In a robotic mower, the blade motor slides up and down on upright rods. This part ties the rods' feet together on the plastic chassis floor. Measure from the motor's axis, x to the right and y to the rear, with z up from the floor.

- Four steel rods, 12 mm thick with 10.03 mm feet, at (±50, 0) and (±42, 58). They rise 78 mm above the part and must stay upright.
- The motor's barrel, 72 mm in diameter, slides through. If the blade strikes something, this part must back the barrel before the rods bend far.
- A lift screw stands at (0, 52) in a flanged bush of 8 mm outside diameter, and presses down with up to 270 N.
- M4 inserts in the floor at (±39, ±35).
- Screw heads with 7.5 mm washers stand 3.4 mm above the floor at (±51, ±29).
- Free floor: 65 mm to either side, and 43 mm ahead of the axis.
- 2,500 a year, in a dry space.

The floor is plastic, so the rods need a metal footing of their own. A flat plate does the whole job. I laser-cut it from 6061-T6, then drill the seats undersize and ream them in a jig, which needs no casting tool at 2,500 a year.

It is 8 mm thick, to give the rods' pressed-in feet the length that keeps 78 mm of rod upright. The 10 mm seats are reamed to H7, 0 to 0.015 mm over size, and give the 10.03 mm feet 0.015 to 0.03 mm of interference. A drill alone can cut wider than that and leave the rods loose.

The bore is 73 mm, so the barrel slides with 0.5 mm all round and lands on solid metal when the blade strikes. Between the bore and the front rods' seats 8.5 mm of metal remains.

Four 4.5 mm holes take screws into the floor's inserts. Four 9 mm holes drop over the screw heads, so the plate lies flat. The outline is 118 × 110 mm, which stays inside the free floor.

The model, in build123d:

```python
"""Lift base."""

import math
from build123d import *

SIDES = (-1, 1)


def both(half):
    """Corners (x, y, radius) of the right half, and their mirror image."""
    return [*half, *((-x, *rest) for x, *rest in reversed(half) if x)]


def pairs(points):
    return [(s * x, *rest) for x, *rest in points for s in SIDES]


def oblong(x, y0, y1, r):
    return both([(x, y0, r), (x, y1, r)])


def bends(corners, inset=0):
    """Start, middle and end of each corner's arc, with the outline moved in by inset."""
    points = [Vector(c[0], c[1]) for c in corners]
    hand = math.copysign(1, sum(a.cross(b).Z for a, b in zip(points, points[1:] + points[:1])))
    arcs = []
    for k, corner in enumerate(corners):
        a, b = (points[k] - points[k - 1]).normalized(), (points[(k + 1) % len(points)] - points[k]).normalized()
        turn = math.atan2(a.cross(b).Z, a.dot(b))
        tip = points[k] + Vector(-a.Y - b.Y, a.X + b.X) * (hand * inset / (1 + math.cos(turn)))
        if len(corner) < 3 or not corner[2]:
            arcs.append((tip, None, tip))
            continue
        r = max(corner[2] - math.copysign(1, turn * hand) * inset, 0.5)
        leg = r * math.tan(abs(turn) / 2)
        arcs.append((tip - a * leg, tip + (b - a).normalized() * (r / math.cos(turn / 2) - r), tip + b * leg))
    return arcs


def outline(corners, inset=0, plane=Plane.XY):
    """A sketch through corners (x, y) or (x, y, radius)."""
    arcs, edges = bends(corners, inset), []
    for (start, middle, end), following in zip(arcs, arcs[1:] + arcs[:1]):
        if middle is not None:
            edges.append(Edge.make_three_point_arc(start, middle, end))
        edges.append(Edge.make_line(end, following[0]))
    return plane * Face(Wire(edges))


RING_SCREWS = pairs([(51, -29), (51, 29)])
BASE_SCREWS = pairs([(39, -35), (39, 35)])  # brass inserts for the lift's base
BARREL_D = 72
BASE, BASE_T, BASE_BORE = oblong(59, -42, 68, 7), 8, BARREL_D + 1
ROD_X = 50
ROD_FOOT = 10
SCREW_Y = 52
SCREW_BUSH = 8
RODS = pairs([(ROD_X, 0), (42, 58)])
BASE_SEATS, BASE_HOLES = [(RODS, ROD_FOOT), ([(0, SCREW_Y)], SCREW_BUSH)], [(BASE_SCREWS, 4.5), (RING_SCREWS, 9)]
corners = BASE
t = BASE_T
holes = [([(0, 0)], BASE_BORE), *BASE_SEATS, *BASE_HOLES]

with BuildPart() as piece:
    extrude(outline(corners), t, dir=(0, 0, 1))
    for places, d in holes:
        with Locations(*places):
            Hole(d / 2)

result = piece.part
```
